The arm of a milling head has an open outer side with an encoder, a clamp and a loop of hoses in it. It needs a cover that keeps dust and chips out.

The arm's rim is 13 mm wide. Its outline, from the swing axis: a 105 mm radius below, straight sides 105 mm either side of the middle, and a flat top 190 mm up with 24 mm corners. Nothing may stand outside that outline, as the head works close to parts. The hose loop bulges up to 15 mm beyond the rim. Keep the outside within 30 mm of it.

Four M4 threads, 12 mm deep, are in the rim: two at 98 mm either side and 120 up, two at 69.3 mm either side and 69.3 down. The cover comes off for service and carries no load beyond a knock by hand. It is in plain view. Quantity: 40 a year.

Forty rounded shells a year don't pay for a mould, and folded sheet can't follow this outline with soft edges. I print the cover in PA12 powder and paint it.

It follows the arm's outline exactly, 210 x 295 mm, and stands 20 mm out. With a 3 mm wall that leaves 17 mm inside, 2 more than the hoses need. The outer edge is rounded at 12 mm and the inside at 9, so the wall stays even round the corner and nothing sharp meets a workpiece.

Four posts, 13 mm across, stand on the threads and run into the side walls where they come close. Screw heads sink into 8.5 mm holes and bear on 6 mm of material at the foot. An M4 x 16 then has 10 mm in the arm, short of the thread's 12. Clamping at the foot squeezes solid plastic against the rim and doesn't pull the thin face inward.

The part in build123d (millimetres):

```python
"""Support cover."""

import math
from build123d import *

FREE = {3: 3.4, 4: 4.5, 5: 5.5, 6: 6.6, 8: 9, 10: 11, 12: 13.5, 16: 17.5, 20: 22}


def polar(radius, angle):
    return radius * math.cos(math.radians(angle)), radius * math.sin(math.radians(angle))


def mirrored(points):
    return [(-x, y) for x, y in points]


def symmetric(half):
    """An outline from its right half."""
    return [*half, *mirrored(half)[::-1]]


FORK_TOP = 190
ARM_R = 105
ARM_CORNER = 24
COVER_POSTS, COVER_WALL, COVER_FOOT_T = symmetric([(98, 120), polar(98, -45)]), 3, 6
SUPPORT_COVER = 20
CUT = Mode.SUBTRACT
HIGH = (Align.CENTER, Align.CENTER, Align.MAX)


def top(z):
    return Plane.XY.offset(z)


def area(x0, x1, y0, y1, radius=0, mode=Mode.ADD):
    """A rectangle of the sketch, by its edges."""
    with Locations(((x0 + x1) / 2, (y0 + y1) / 2)):
        if radius:
            RectangleRounded(abs(x1 - x0), abs(y1 - y0), radius, mode=mode)
        else:
            Rectangle(abs(x1 - x0), abs(y1 - y0), mode=mode)


def bore(face, d, depth, points=((0, 0),)):
    with Locations(*[face.location * Pos(x, y) for x, y in points]):
        Cylinder(d / 2, depth, align=HIGH, mode=CUT)


def arm_outline(inward=0):
    with BuildSketch() as shape:
        area(inward - ARM_R, ARM_R - inward, 0, FORK_TOP - inward)
        fillet(shape.vertices().group_by(Axis.Y)[-1], ARM_CORNER - inward)
        Circle(ARM_R - inward)
    return shape.sketch


deep = SUPPORT_COVER
blend = 12

with BuildPart() as cover:
    extrude(arm_outline(), deep)
    fillet(cover.faces().sort_by(Axis.Z)[-1].edges(), blend)
    with BuildPart(mode=CUT) as room:
        extrude(arm_outline(COVER_WALL), deep - COVER_WALL)
        fillet(room.faces().sort_by(Axis.Z)[-1].edges(), blend - COVER_WALL)
        bore(top(deep), 13, deep, COVER_POSTS)  # leaves the screw posts standing
    bore(top(deep), FREE[4], deep, COVER_POSTS)
    bore(top(deep), 8.5, deep - COVER_FOOT_T, COVER_POSTS)

result = cover.part
```
